Ten printed contacts on a thin plastic film must stay pressed against the pads of a keypad's controller board for the product's life. Something springy beneath the film has to do that.

It lies in a straight groove in the case's floor, 2.0 mm wide, 1.2 mm deep and 21.2 mm long. The film covers the groove, and the board is clamped down on the film, level with the floor. The contacts are 1.2 mm wide and 2 mm apart, so the row is 19.2 mm long, centred on the groove.

Nothing moves after assembly. The part is dropped in by hand or machine before the film, indoors, 200,000 times a year.

A constant load for years calls for a rubber that keeps its spring, so I use silicone, at 50 Shore A. A plain round cord needs no mould: it is extruded and cut to length, and can go in either way round.

At 1.5 mm diameter it stands 0.3 mm proud of the groove, and the clamped board squeezes it by a fifth. Rubber changes shape but hardly volume, so it needs space to spread: its 1.77 mm² section fills 74% of the groove's 2.4 mm².

The length is 21 mm. That reaches 0.9 mm past the contacts at each end and leaves 0.2 mm of play in the groove.

The model, in CadQuery:

```python
"""Pressure cord."""

import cadquery as cq

CORD_D = 1.5
CORD_L = 21

result = cq.Workplane("YZ").circle(CORD_D / 2).extrude(CORD_L / 2, both=True)
```
